We need the outer side plate of a stacker's support leg. The leg is a box of two side plates, closed along its top and front by a 6 mm strip between them, and it stands out from a bulkhead. All sizes run from the bulkhead's rear face and from the floor.

A 200 mm load wheel turns between the plates on an axle 578 mm out and 100 mm up. The axle's 20 mm end sits in this plate and must not turn. A contact pad is glued to the leg's front and needs a flat face from 45 to 190 mm up. The load carriage comes down to 276 mm above the floor. Keep the leg short, since it runs beside pallets, and at least 30 mm off the floor.

The wheel carries 8.4 kN, half of it through this plate. 200 a year.

The wheel decides the length. Its tyre reaches 678 mm out; the plate ends at 693, so the 6 mm strip inside leaves the tyre 9 mm. The pad decides the front corners: R10 below ends at 45 mm and R60 above starts at 190, so the face between them is flat.

The plate is 10 mm S355, laser-cut, from 35 to 250 mm up. At the bulkhead it bends under 4.2 kN x 578 mm = 2.43 kN m. Its 215 mm depth gives 77,000 mm³, hence 32 MPa without help from the strip.

The axle hole is reamed to 19.97 mm, so the axle is driven in and can't turn. It bears on 20 x 10 mm at 21 MPa. The open edges are broken by hand before coating, because people walk past them.

The model, in build123d:

```python
"""Leg cheek. The bulkhead's rear face lies at x = 712, not at x = 0; y is the height above the floor."""

import math
from build123d import *

SIDES = (-1, 1)
PRESS_FIT = 0.03
EDGE_BREAK = 0.5  # radius of the cut edges that a hand meets; they are dressed at the bench before coating
BODY_L = 700
GROUND = 35
BULKHEAD_T = 12
BACK = BODY_L + BULKHEAD_T
LEG_TOP = 250
LEG_TIP = 1405
LEG_T = 10
LEG_NOSE_R = 60
LOAD_Y = LEG_TIP - 115
LOAD_D = 200


def outline(corners):
    """A sketch through corners (u, v) or (u, v, radius)."""
    with BuildSketch(mode=Mode.PRIVATE) as sketch:
        points = [c[:2] for c in corners]
        clockwise = sum(a[0] * b[1] - a[1] * b[0] for a, b in zip(points, points[1:] + points[:1])) < 0
        Polygon(*(points[::-1] if clockwise else points), align=None)
        for u, v, r in (c for c in corners if len(c) == 3 and c[2]):
            fillet(sketch.vertices().sort_by_distance((u, v, 0))[0], r)
    return sketch.sketch


def barrel(d, z0, z1, spots=((0, 0),), plane=Plane.XY, mode=Mode.ADD):
    with Locations(*[plane.location * Pos(u, v, (z0 + z1) / 2) for u, v in spots]):
        Cylinder(d / 2, abs(z1 - z0), mode=mode)


def holes(d, spots=((0, 0),), z0=-60, z1=60, plane=Plane.XY):
    barrel(d, z0, z1, spots, plane, Mode.SUBTRACT)


def break_edges(piece, size, feature=fillet):
    """Rounds or chamfers a sheet's outline and cut-outs on both sides, but not its holes under 30 across; size 0 leaves it as the laser cuts it."""
    if not size:
        return
    rest, rims = list(piece.faces().sort_by(SortBy.AREA)), set()
    for _ in SIDES:
        skin = [rest.pop()]
        for face in skin:
            rims ^= set(face.edges())
            for edge in face.outer_wire().edges():
                onward = [f for f in rest if edge in f.edges() and f.normal_at(edge @ 0.5).dot(face.normal_at(edge @ 0.5)) > 0.999]
                skin += onward
                rest = [f for f in rest if f not in onward]
    feature([edge for edge in piece.edges() if edge in rims and not (edge.is_closed and edge.length < 30 * math.pi)], size)


edge_break = EDGE_BREAK
bore = 20 - PRESS_FIT
edge_break = edge_break

with BuildPart() as plate:
    extrude(outline([(BACK, GROUND), (LEG_TIP, GROUND, 10), (LEG_TIP, LEG_TOP, LEG_NOSE_R), (BACK, LEG_TOP)]), LEG_T)
    holes(bore, [(LOAD_Y, LOAD_D / 2)])
    break_edges(plate, edge_break)

result = plate.part
```
